Where a capstan's upright drum shaft leaves the gearcase, a sleeve gives the lip seal its running surface. It fills the 13 mm between the drum hub's end at z = -42 and a bearing's inner ring at z = -29, on a 34.95 mm shaft, which steps down to 29.4 mm at z = -42 to enter the hub's 30.5 mm bore, and passes on the clamping force of an M20 nut. The 45 x 62 x 8 seal lies from z = -39 to -31, flush with the end of a 70 mm nose; the drum is above it. Salt water runs down inside the drum and must reach neither the seal's mouth nor the bearing along the shaft. A 35 x 2 O-ring is available. The shaft turns at up to 70 rpm and has 0.4 mm of end play, which the drum's weight takes up downward; 2,000 are needed yearly.

Water is the main problem, so the sleeve is 316 stainless, turned from bar. That steel is soft under a lip, so the 45 mm track is ground and hard chromed.

At the drum end a 72 mm flange, 2 mm thick, makes a roof over the seal. It overhangs the 70 mm nose by 1 mm all round and turns 1 mm above it as drawn, 0.6 mm once the drum's weight has taken up the end play, so water drips off outside the seal.

Inside, a groove 38.1 mm across and 2.7 mm wide holds the O-ring. It leaves 1.58 mm for the 2 mm section, a squeeze of about a fifth, and closes the path along the shaft. The bearing end tapers by 1.4 mm over 3 mm, about 25 degrees, to open the lip without cutting it. Both end faces are flat for the clamping force. With the shaft's step at z = -42, though, that force is not sure to reach the sleeve: its drum end is level with the step, and the bearing's ring may be 0.12 mm narrow, so the hub can land on the step and leave the sleeve loose. The shaft's designer is therefore asked to cut the 34.95 mm seat back by 1 mm, to z = -41, before the two are made. The hub then stays 0.88 mm clear of the step even with the narrowest ring, and the sleeve keeps its 13 mm.

The model, in CadQuery:

```python
"""Seal sleeve."""

import cadquery as cq

B207 = (35, 72, 17)
DRUM_SEAL = (45, 62, 8)
HUB_BACK = -42
FLINGER_D, FLINGER_T, SLEEVE_GROOVE = 72, 2, (38.1, -36.5, -33.8)  # the seal sleeve roofs the seal, and holds an O-ring 35 x 2
NOSE_SEAT = -29

SEAL_SLEEVE = [(0, HUB_BACK), (FLINGER_D / 2, HUB_BACK), (FLINGER_D / 2, HUB_BACK + FLINGER_T), (DRUM_SEAL[0] / 2, HUB_BACK + FLINGER_T),
               (DRUM_SEAL[0] / 2, NOSE_SEAT - 3), (DRUM_SEAL[0] / 2 - 1.4, NOSE_SEAT), (0, NOSE_SEAT)]  # 25 degrees lead it into the lip

# a bore with both mouths chamfered
sleeve = (
    cq.Workplane("XZ")
    .polyline(SEAL_SLEEVE)
    .close()
    .revolve(360, (0, 0), (0, 1))
    .faces(">Z")
    .workplane(origin=(0, 0, NOSE_SEAT))
    .hole(B207[0])
    .edges("%CIRCLE")
    .edges(cq.selectors.RadiusNthSelector(0))
    .chamfer(0.6)
)

groove_d, groove_start, groove_end = SLEEVE_GROOVE
groove = (
    cq.Workplane("XY", origin=(0, 0, groove_start))
    .circle(groove_d / 2)
    .extrude(groove_end - groove_start)
)

result = sleeve.cut(groove)
```
